- An upright heat screen at the left front of a gas grill. It keeps radiant heat off the cook and on the meat.
- It swings by 109° on an upright pivot, the datum. Distances are outward (away from the grill's middle) and forward.
- It hangs between two level stainless tabs that turn on the pivot. Their facing sides are 680.5 mm apart.
- On each tab the weld line starts 2 mm outward and 30 mm forward, and runs toward a point 30 mm outward and 16 mm forward.
- The glowing area spans from 40 to 649 mm above the lower tab. The screen should cover at least 90% of that height and reach 100 mm forward.
- Too hot to touch: the cook moves it with a hook of 4 mm wire.
- 300 a year.

The screen has to stand between the tabs and also reach forward, so I fold it from one sheet: a narrow web that meets the tabs, and a blade in front of it.

The web is about 26 mm wide and fills the full 680.5 mm between the tabs, where it is welded. The blade is 590 mm high, from 76 to 666 mm above the lower tab. It covers 573 of the 609 mm that glow, or 94%; the lowest 36 mm stay open.

One fold of about 96° turns the blade forward. Its free edge lies 62 mm outward and 103 mm forward of the pivot. The fold also stiffens the tall sheet, so 1.5 mm is enough.

Two 4.5 mm holes near the top of the free edge take the hook. The free corners are rounded by 20 mm, because people work in front of them.

304 stands the heat without a coating. Laser and press brake make it without special tooling.

The part in OpenSCAD (millimetres):

```openscad
// Left wing, drawn as the right one and mirrored.
//
// The pivot stands at x = -178, y = 650, and the lower tab's upper side lies at z = 274. Outward is -x, forward is -y.

$fn = 96;
eps = 0.01;

SKIN = 1.5;
GRILL_Z = [276, 953];
WING_SECTION = [[180, 620], [208, 634], [240, 547]];
WING_BLADE_Z = [350, 940];
WING_LIFT = 1.5;
WING_WASHER = [10.5, 20, 2];

WING_Z = [GRILL_Z[0] - WING_WASHER[2] - SKIN, GRILL_Z[1] + WING_LIFT + SKIN];

inner = WING_SECTION[0];
along = WING_SECTION[1] - inner;
way = WING_SECTION[2] - WING_SECTION[1];
knee = norm(along);  // distance from the inner edge to the knee
web = knee - 5.5;
blade = norm(way);
turn = atan2(along.y, along.x);
fold = turn - atan2(way.y, way.x);

function arc(c, r, from, to, n = 24) =
    [for (i = [0:n]) let (a = from + (to - from) * i / n) c + r * [cos(a), sin(a)]];

// The section of the folded sheet: the web runs along x from the inner edge, and the metal lies to its left.
module section() {
    bend = [knee - SKIN * tan(fold / 2), -SKIN];
    tip = [knee + blade * cos(fold), -blade * sin(fold)];
    polygon(concat(
        [[0, 0]],
        arc(bend, SKIN, 90, 90 - fold),
        [tip, tip + SKIN * [sin(fold), cos(fold)]],
        arc(bend, 2 * SKIN, 90 - fold, 90),
        [[0, SKIN]]
    ));
}

// Round corners, and two holes for a hook; x runs from the tip toward the knee, y is the height.
module trim() {
    for (end = [0, 1])
        translate([0, WING_BLADE_Z[end]])
            mirror([0, end])
                difference() {
                    translate([-eps, -eps]) square(20 + eps);
                    translate([20, 20]) circle(20);
                }
    for (u = [18, 36])
        translate([u, WING_BLADE_Z[1] - 40]) circle(d = 4.5);
}

// The right heat wing: a blade on a web, which runs from one tab to the other.
module wing() {
    translate(inner)
        rotate(turn)
            difference() {
                union() {
                    translate([0, 0, WING_BLADE_Z[0]])
                        linear_extrude(WING_BLADE_Z[1] - WING_BLADE_Z[0])
                            section();
                    translate([0, 0, WING_Z[0] + SKIN])
                        cube([web, SKIN, WING_Z[1] - WING_Z[0] - 2 * SKIN]);
                }
                translate([knee, 0, 0])
                    rotate(-fold)
                        translate([blade, SKIN + eps, 0])
                            rotate([90, 0, 0])
                                linear_extrude(SKIN + 2 * eps)
                                    mirror([1, 0]) trim();
            }
}

mirror([1, 0, 0]) wing();
```
